- Job: holds the hollow sail on an underwater vehicle's back, and the satellite antenna inside it.
- Datum: antenna axis, on top of the aluminium spine (90 wide, 16 thick).
- Below: countersunk M6 × 30 screws come up through the spine at 70 forward and 70 aft. A 28 hole on the axis brings the antenna's lead.
- Above: the antenna has an M16 stem, 14 long, and seats 52 above the spine. The lead's 11 mm plug must pass from below.
- Around: the sail's inside is a straight streamlined socket, 273.7 long and 64.8 thick, its leading edge 137.8 forward. Eight 4 × 16 screws come through its 4.5 wall at 37 high: 89 and 45 forward, 46 and 90 aft, on both sides.
- Load: about 170 N sideways, 147 above the spine, in sea water.
- 12 a year.

The sail has to locate on its full outline, take screws from the side and come off again. A solid block does all three. I mill it from acetal plate, which does not corrode and holds thread-forming screws, so the eight side holes are plain 3.2 pilots, 13 deep, without inserts.

The outline follows the socket with 0.25 play, and 0.6 at the trailing edge. Its sides are straight, so the sail lifts off upward. The height of 52 puts the antenna on its seat.

The M16 thread runs right through on the axis. The antenna's stem fills only the top 14, and the plug comes up through the rest.

Two M6 threads, 16 deep, meet the spine's screws. The side load makes 170 × 0.147 = 25 N m. Over the foot's half thickness of about 32 that pulls roughly 400 N on each screw.

The model, in CadQuery:

```python
"""Sail foot.

x runs aft, and the antenna's axis stands at x = 1840. The solid's z = 0 is the spine's top; the heights among the constants count from the hull's axis, 203 lower.
"""

import math
import cadquery as cq

HALF_H = 210
SPINE_TOP = 203
SAIL_X, SAIL_TOP, SAIL_WALL, SAIL_PLAY, SAIL_FOOT_TOP, SAIL_SCREW_Z = 1840, 490, 4.5, 0.25, 255, 240
SAIL_ROOT, SAIL_TIP = (1691, 1988, 76), (1733, 1983, 62)  # leading edge, trailing edge, thickness
SAIL_SCREWS_X = (1751, 1795, 1886, 1930)
SIDES = (-1, 1)


def foil_points(x0, x1, thick, nose=0.2, tail=0.08):
    """Streamlined section: for each arc of one side its centre, radius and the x at which it ends."""
    b, rn, te, xm = thick / 2, thick * nose, thick * tail, x0 + 0.4 * (x1 - x0)
    fore = ((xm - x0 - rn) ** 2 + b * b - rn * rn) / (2 * (b - rn))
    aft = ((x1 - xm) ** 2 + (b - te) ** 2) / (2 * (b - te))
    return [((x0 + rn, 0), rn, x0 + rn - rn * (xm - x0 - rn) / (fore - rn)), ((xm, b - fore), fore, xm), ((xm, b - aft), aft, x1)]


def foil_side(arcs, x):
    """Point and outward normal on a streamlined section."""
    (cx, cy), r, _ = next(arc for arc in arcs if x <= arc[2] + 1e-9)
    out = cq.Vector(x - cx, math.sqrt(max(r * r - (x - cx) ** 2, 0)), 0)
    return cq.Vector(cx, cy, 0) + out, out * (1 / r)


def foil(x0, x1, thick):
    arcs = foil_points(x0, x1, thick)
    xa, xb, xc = (arc[2] for arc in arcs)

    def at(x, side):
        return x, side * foil_side(arcs, x)[0].y

    return (
        cq.Workplane("XY")
        .moveTo(*at(xa, -1))
        .threePointArc((x0, 0), at(xa, 1))
        .threePointArc(at((xa + xb) / 2, 1), at(xb, 1))
        .threePointArc(at((xb + xc) / 2, 1), at(xc, 1))
        .lineTo(*at(xc, -1))
        .threePointArc(at((xb + xc) / 2, -1), at(xb, -1))
        .threePointArc(at((xa + xb) / 2, -1), at(xa, -1))
        .close()
    )


SAIL_FOOT_SCREW_X = 70


def sail_row(z, inset=0):
    f = (z - HALF_H) / (SAIL_TOP - HALF_H)
    x0, x1, thick = (a + (b - a) * f for a, b in zip(SAIL_ROOT, SAIL_TIP))
    return x0 + inset, x1 - 2.5 * inset, thick - 2 * inset


STEM = 16
SAIL_FOOT_H = SAIL_FOOT_TOP - SPINE_TOP

foot = foil(*sail_row(SAIL_FOOT_TOP, SAIL_WALL + SAIL_PLAY)).extrude(SAIL_FOOT_H)

# antenna stem
foot = foot.faces(">Z").workplane(origin=(SAIL_X, 0, 0)).hole(STEM)

# M6 threads from below, 16 deep
for s in SIDES:
    thread = (
        cq.Workplane("XZ", origin=(SAIL_X + s * SAIL_FOOT_SCREW_X, 0, 0))
        .polyline([(0, -1), (3, -1), (3, 16), (2.5, 16), (2.5, 19), (0, 20.5)])
        .close()
        .revolve(360, (0, 0), (0, 1))
    )
    foot = foot.cut(thread)

# pilot holes for the sail's screws, square to the sail's side
arcs = foil_points(*sail_row(SAIL_SCREW_Z))
for x in SAIL_SCREWS_X:
    p, n = foil_side(arcs, x)
    seat = p - n * (SAIL_WALL + SAIL_PLAY)
    for s in SIDES:
        along = cq.Vector(-n.x, -s * n.y, 0)
        plane = cq.Plane(
            origin=(seat.x, s * seat.y, SAIL_SCREW_Z - SPINE_TOP),
            xDir=(0, 0, 1),
            normal=cq.Vector(0, 0, 1).cross(along),
        )
        pilot = (
            cq.Workplane(plane)
            .polyline([(0, -1), (1.6, -1), (1.6, 13), (0, 13.96)])
            .close()
            .revolve(360, (0, 0), (0, 1))
        )
        foot = foot.cut(pilot)

result = foot
```
